- Outer end of a side arm that spreads a ball-catching net. It pulls off by hand when the machine is folded, and then stands in a 12.4 mm socket.
- Datum: its mouth, where it meets a collar of 12 mm on the inner arm. The arm's axis rises 32° from level.
- A steel spigot of 8.8 mm reaches 29 mm into the mouth. Its end has a slot 3.2 mm wide, to take a 3 mm cross pin 25 mm from the mouth. The slot lies in the plane of the arm and the table's length.
- The net's corner is fixed 314 mm along the arm's axis and 245 mm to the side, towards the table, on a plug with a 9 mm shank.
- Load: 10 N straight down at that corner.
- 6,000 a year, for left and right arms.

Since the net's corner is 245 mm off the arm's axis, its load twists the joint as well as bending it: 10 x cos 32° x 0.245 = 2.1 N m. A plain slip fit would let the tube turn, so a cross pin drops into the spigot's slot. The pin presses on the tube's two walls, 10.5 mm apart, with 200 N each; on 3 x 1.5 mm that is 44 MPa, easy for mild steel.

The tube is 12 x 1.5 mm, so its 9 mm bore slides on the spigot with 0.2 mm of play. Its mouth and pin hole are plugged during powder coating, which would otherwise take up more than half of that play.

From the mouth it runs 78 mm straight, well past the spigot, then bends 80° on a 230 mm radius and ends in 56 mm of straight. One bend in one plane, with the pin hole in the same plane, lets the same part serve on either side.

CAD program (build123d, mm):

```python
"""Curved tube."""

import math
from build123d import *

TUBE_D = 12
TUBE_WALL = 1.5
SPRING_PIN_D = 3
STRAIGHT_L = 470
SPIGOT_COLLAR = 2
SPIGOT_KEY = 26  # from the middle of the spigot's collar to the cross pins: one holds it in the straight tube, one keeps the curved tube from turning
SIDE_BENDS = [(78, 80, 230), (56, 0, 0)]  # feed, angle, radius


def spot(axis, u, v, w):
    return Vector(*{"x": (w, u, v), "y": (u, w, v), "z": (u, v, w)}[axis])


def polar(r, angle, centre=(0, 0)):
    return centre[0] + r * math.cos(math.radians(angle)), centre[1] + r * math.sin(math.radians(angle))


def peg(d, axis, centre, a, b, draft=0):
    """A round feature of diameter d at a; it narrows toward b by the draft."""
    plane, length = Plane(spot(axis, *centre, a), z_dir=spot(axis, 0, 0, b - a)), abs(b - a)
    return Solid.make_cone(d / 2, d / 2 - length * math.tan(math.radians(draft)), length, plane) if draft else Solid.make_cylinder(d / 2, length, plane)


def cut(*features):
    add(list(features), mode=Mode.SUBTRACT)


def facing(point, way, across=None):
    """The place of a part whose own z points along way."""
    return Plane(Vector(point), x_dir=across, z_dir=Vector(way)).location


def bent_path(bends):
    """The centre line of a tube that starts along +x and bends toward -y, and the place of its far end."""
    here, heading, edges = Vector(0, 0), 0, []
    for feed, angle, radius in bends:
        start, here = here, here + Vector(*polar(feed, heading))
        edges.append(Edge.make_line(start, here))
        if angle:
            side = math.copysign(90, angle)
            centre = polar(radius, heading - side, (here.X, here.Y))
            arc = [Vector(*polar(radius, heading + side - angle * t, centre)) for t in (0, 0.5, 1)]
            edges.append(Edge.make_three_point_arc(*arc))
            here, heading = arc[2], heading - angle
    return Wire(edges), facing(here, (*polar(1, heading), 0), (0, 0, 1))


def bent_tube(bends, wall=TUBE_WALL):
    with BuildPart() as tube:
        with BuildSketch(Plane.YZ):
            Circle(TUBE_D / 2)
            Circle(TUBE_D / 2 - wall, mode=Mode.SUBTRACT)
        sweep(path=bent_path(bends)[0])
    return tube.part


KEY_HOLES = (STRAIGHT_L - SPIGOT_COLLAR / 2 - SPIGOT_KEY, SPIGOT_KEY - SPIGOT_COLLAR / 2)

with BuildPart() as tube:
    add(bent_tube(SIDE_BENDS))
    cut(peg(SPRING_PIN_D, "y", (KEY_HOLES[1], 0), -10, 10))

result = tube.part
```
